This part joins a drone's arm tube to its folding hinge. Datum: x outward from the hinge axis along the arm, z up from the tube's axis.

- Tube: 28 mm outside, 1 mm wall. It starts at x = 11 and has a 3.1 mm hole in its underside at x = 17, for a 3 mm dowel 12 mm long.
- The hinge fork has cheek faces at z = 11.1 and −25.1. From each, a 5.96 mm pin stands 6.2 mm into the gap, on the hinge axis.
- The fork's flat web is 8 mm behind the axis. It must stop the arm 30° either side of the fork's centre line.
- A 5 mm spring pin in the lower cheek, 24 mm from the axis on that centre line, rises 3.6 mm and must lock both positions.
- The upper cheek ends 8 mm ahead of the axis; beyond x = 9, only a plate lies above, at z = 18.
- Two 3 mm leads and one of 1.6 mm cross the hinge axis near z = −4 and enter the tube through a nylon bush, 14 mm outside and 12 mm inside, which is glued into this part.
- Loads: 45 N upward, 453 mm from the axis; 1.25 N m about the axis.
- Outdoors. 40 a year.

Thrust puts 20.4 N m on the hinge, about 680 N on each pin, so the two pin bores must line up. I mill the socket from 6061-T6 and drill the 6 mm hinge bore in one pass, in the same set-up as stop faces and latch holes.

The heel is a rounded vee. Its two flats lie 8 mm from the axis, 60° apart in direction, so each meets the web at one end of the swing. Two 5.1 mm latch holes, 4 mm deep, sit 24 mm from the axis at ±30°.

A 16 mm high slot splits the heel into two knuckles and lets the leads cross the axis. A 14 mm bore takes them on into the tube. The knuckles span 36 mm, with 0.1 mm of play at each cheek.

The tube seat is 28.2 mm wide, for glue, and 43 mm deep; a 3 mm hole below takes a dowel. The sleeve is 33 mm across. Where it leaves the block, 19.1 N m gives about 12 MPa.

The part in FreeCAD (millimetres):

```python
"""Arm socket."""

import math
import FreeCAD as App
import Part
from FreeCAD import Vector

LEAD_IN = 0.5
TUBE_SEAT = 28.2
TUBE_START = 123
ROOT_R, FOLD = 112, 60
HEEL, HEEL_R = 8, 12  # from the pins to the stop faces; the round between these
SOCKET_L, SOCKET_W, SOCKET_BLOCK_L, SOCKET_D, SOCKET_TOP, SOCKET_BOTTOM = 54, 34, 28, 33, 17, -25
KNUCKLE_L = 9
KNUCKLE_TOP = 11
HINGE_CABLE_D, HINGE_CABLE_Z, CABLE_SLOT_L, CABLE_SLOT_H = 14, -4, 7, 16  # the leads cross the pins' axis, so folding only bends them
DOWEL_X = 17
DOWEL_D = 3
LATCH_R = 24
LATCH_HOLE_D = 5.1
LATCH_DEPTH = 4
PIVOT_D = 6
X, Z = Vector(1, 0, 0), Vector(0, 0, 1)


def polar(radius, angle):
    return radius * math.cos(math.radians(angle)), radius * math.sin(math.radians(angle))


def both_sides(*places):
    return [(x, side * y) for x, y in places for side in (1, -1)]


LATCH_HOLES = both_sides(polar(LATCH_R, FOLD / 2))  # spread and folded


def drill(shape, d, depth, place, direction):
    """A hole from the place, along the direction."""
    return shape.cut(Part.makeCylinder(d / 2, depth, place, direction))


def lead_in(shape, d, place, direction, size=LEAD_IN):
    return shape.cut(Part.makeCone(d / 2 + size, d / 2, size, place, direction))


def heel_plan(length, width, z):
    """A bar along x that begins with a rounded vee: its two flats are the stops of the fold."""
    half = math.radians(FOLD / 2)
    apex = -HEEL / math.cos(half)
    shoulder = apex + width / 2 * math.tan(half)
    round_y = HEEL_R * math.sin(half)
    round_x = apex + round_y * math.tan(half)
    tip = apex + HEEL_R / math.cos(half) - HEEL_R
    start, end = Vector(round_x, -round_y, z), Vector(round_x, round_y, z)
    flats = Part.makePolygon([
        start,
        Vector(shoulder, -width / 2, z),
        Vector(length, -width / 2, z),
        Vector(length, width / 2, z),
        Vector(shoulder, width / 2, z),
        end,
    ])
    heel = Part.Arc(end, Vector(tip, 0, z), start).toShape()
    return Part.Face(Part.Wire(flats.Edges + [heel]))


part = heel_plan(SOCKET_BLOCK_L, SOCKET_W, SOCKET_BOTTOM).extrude(Z * (SOCKET_TOP - SOCKET_BOTTOM))
part = part.fuse(Part.makeCylinder(SOCKET_D / 2, SOCKET_L - SOCKET_BLOCK_L, Vector(SOCKET_BLOCK_L, 0, 0), X))
part = part.cut(Part.makeBox(SOCKET_L, SOCKET_W, SOCKET_TOP, Vector(KNUCKLE_L - SOCKET_L, -SOCKET_W / 2, KNUCKLE_TOP)))
part = part.cut(Part.makeBox(SOCKET_L, SOCKET_W, CABLE_SLOT_H, Vector(CABLE_SLOT_L - SOCKET_L, -SOCKET_W / 2, HINGE_CABLE_Z - CABLE_SLOT_H / 2)))

mouth = Vector(SOCKET_L, 0, 0)
part = drill(part, TUBE_SEAT, SOCKET_L - (TUBE_START - ROOT_R), mouth, -X)
part = lead_in(part, TUBE_SEAT, mouth, -X)
part = drill(part, HINGE_CABLE_D, SOCKET_L, Vector(SOCKET_L, 0, HINGE_CABLE_Z), -X)
part = lead_in(part, PIVOT_D, Vector(0, 0, KNUCKLE_TOP), -Z, 0.3)
for places, d, depth in (([(0, 0)], PIVOT_D, KNUCKLE_TOP - SOCKET_BOTTOM), (LATCH_HOLES, LATCH_HOLE_D, LATCH_DEPTH), ([(DOWEL_X, 0)], DOWEL_D, -SOCKET_BOTTOM)):
    for x, y in places:
        place = Vector(x, y, SOCKET_BOTTOM)
        part = drill(part, d, depth, place, Z)
        part = lead_in(part, d, place, Z, 0.3)

result = part.removeSplitter()
Part.show(result)
```
